This ring closes the back of an outer-rotor motor and passes its torque to the shaft. Zero is the rear edge of the rotor can, aft positive.

The can is 50 mm outside and 46 inside. Fourteen magnets, 8 wide and 2 thick, lie against its bore and end at −3. They need even spacing and must not creep round. Inside them the stator, 41 across, also ends at −3, and its windings reach 0 within a radius of 19.5.

The ring turns on an 8 mm shaft with a 2 mm cross hole at 3.5. Going ahead it presses with 108 N on a 10 mm shim at 1.4. Behind, a tail cone seats at 10. It has a recess 34 across and 4 deep, and four M3 clearance holes, evenly spaced on a 26 mm circle.

Peak torque is 2.2 N m. The motor runs full of sea water, which must flow out here to cool it. Make 500 a year.

I turn the ring from 6061 bar. A spigot of 45.88 mm enters the can, with room for plating and adhesive, and a 33.96 mm pilot centres the cone.

The spigot runs on forward as a comb, 6 mm long, with 14 slots of 8.12 mm. The magnets stand in the slots, so the comb spaces them and takes their torque. At 2.2 N m and a radius of 22 mm that is 100 N, or about 7 N on each tooth.

Inside, a 42.5 mm room clears stator and windings. Its floor at 1.4 is also the face for the shim.

Four radial holes at 3.5 do two jobs. Near the shaft, two take a 2 x 20 mm spring pin and two take M2.5 set screws against play. Further out they are 2.6 mm wide and empty, and four 4 mm holes from the room open into them. As the ring turns, it flings water out there. At peak torque the pin carries 275 N at each side of the shaft, about 140 N/mm² on its hollow section.

CAD program (build123d, mm):

```python
"""End ring. z = 0 is the seam with the can."""

import math
from build123d import *

EDGE = 0.3
LEAD_IN = 0.5
PILOT_PLAY = 0.04
PITCH = {2: 0.4, 2.5: 0.45, 3: 0.5, 4: 0.7, 6: 1}
DRILL_POINT = 118
STATOR_X = 18
STATOR_L = 30
CAN_D = 50
SEAM_X = 51
CAN_BORE = 46  # the wall carries the magnets' flux from pole to pole
MAGNETS, MAGNET_T, MAGNET_W, MAGNET_PLAY = 14, 2, 8, 0.12
RING_L, RING_CHAMFER = 10, 1.3
RING_PLAY, RING_ROOM_D, RING_FLOOR = 0.12, 42.5, 1.4  # the play takes the can's nickel and the glue
RING_SPIGOT_L, COMB_L = SEAM_X - STATOR_X - STATOR_L, 6  # the magnets stand on the spigot between the teeth of a comb, which space them and take their torque
RING_PILOT_D, RING_PILOT_L = 34, 4
RING_VENT_D, RING_VENT_PCD = 4, 34  # water enters round the can's front edge, and is flung out by these holes and the four radial ones
SET_X, SET_HOLE_D = 3.5, 2.6
SET_THREAD_R = 11
RING_PIN_D = 2
SHAFT_D = 8
CONE_PCD = 26
CONE_THREAD = 6
LOW = (Align.CENTER, Align.CENTER, Align.MIN)
HIGH = (Align.CENTER, Align.CENTER, Align.MAX)
FLIP = Rot(180, 0, 0)


def polar(r, angle):
    return r * math.cos(math.radians(angle)), r * math.sin(math.radians(angle))


def ring_of(diameter, count, start=0):
    return [polar(diameter / 2, start + k * 360 / count) for k in range(count)]


def radial(angle, r, z):
    """A place at radius r on a round piece, with its z pointing outward."""
    return Rot(0, 0, angle) * Pos(r, 0, z) * Rot(0, 90, 0)


def drilled_depth(d, thread):
    """How deep the full diameter of a blind thread's core hole goes."""
    return thread + 2.5 * PITCH[d]


def blind_hole(d, depth):
    """A drilled hole from z = 0 downward, with the drill's point."""
    with BuildPart() as hole:
        with BuildSketch(Plane.XZ):
            Polygon((0, 0), (0, -depth - d / 2 / math.tan(math.radians(DRILL_POINT / 2))), (d / 2, -depth), (d / 2, 0), align=None)
        revolve(axis=Axis.Z)
    return hole.part


def blind_thread(d, thread):
    """A tapped hole from z = 0 downward, with the core hole that runs on under it."""
    return blind_hole(d - PITCH[d], drilled_depth(d, thread)) + Cylinder(d / 2, thread, align=HIGH, mode=Mode.PRIVATE)


def rims(part, radius, *heights):
    """The circular edges of that radius at those heights."""
    return [e for e in part.edges().filter_by(GeomType.CIRCLE) if abs(e.radius - radius) < 1e-3 and any(abs(e.arc_center.Z - z) < 1e-3 for z in heights)]


CONE_HOLES = ring_of(CONE_PCD, 4)
RING_PIN_ANGLES, SET_ANGLES = (0, 180), (90, 270)
VENT_HOLES = ring_of(RING_VENT_PCD, 4)

thread, vent, top = blind_thread(3, CONE_THREAD), blind_hole(RING_VENT_D, SET_X - RING_FLOOR), RING_L + RING_PILOT_L
spigot, pilot, comb = (CAN_BORE - RING_PLAY) / 2, (RING_PILOT_D - PILOT_PLAY) / 2, RING_SPIGOT_L + COMB_L
with BuildPart() as ring:
    Cylinder(CAN_D / 2, RING_L, align=LOW)
    chamfer(rims(ring, CAN_D / 2, RING_L), RING_CHAMFER)
    Cylinder(spigot, comb, align=HIGH)
    Cylinder(pilot, top, align=LOW)
    with Locations((0, 0, RING_FLOOR)):
        Cylinder(RING_ROOM_D / 2, RING_FLOOR + comb, align=HIGH, mode=Mode.SUBTRACT)
    Hole(SHAFT_D / 2)
    chamfer(rims(ring, spigot, -comb) + rims(ring, pilot, top), LEAD_IN)
    chamfer(rims(ring, SHAFT_D / 2, RING_FLOOR), EDGE)
    with BuildSketch(Plane.XY.offset(-RING_SPIGOT_L)):
        with PolarLocations(CAN_BORE / 2, MAGNETS):
            Rectangle(3 * MAGNET_T, MAGNET_W + MAGNET_PLAY)
    extrude(amount=-COMB_L, mode=Mode.SUBTRACT)
    with Locations(*[Pos(x, y, RING_FLOOR) * FLIP for x, y in VENT_HOLES]):
        add(vent, mode=Mode.SUBTRACT)
    with Locations(*[(x, y, top) for x, y in CONE_HOLES]):
        add(thread, mode=Mode.SUBTRACT)
    for angles, d in ((SET_ANGLES, 2.5), (RING_PIN_ANGLES, RING_PIN_D)):
        with Locations(*[radial(a, CAN_D / 2, SET_X) for a in angles]):
            CounterBoreHole(d / 2, SET_HOLE_D / 2, CAN_D / 2 - SET_THREAD_R, CAN_D / 2 - SHAFT_D / 4)

result = ring.part
```
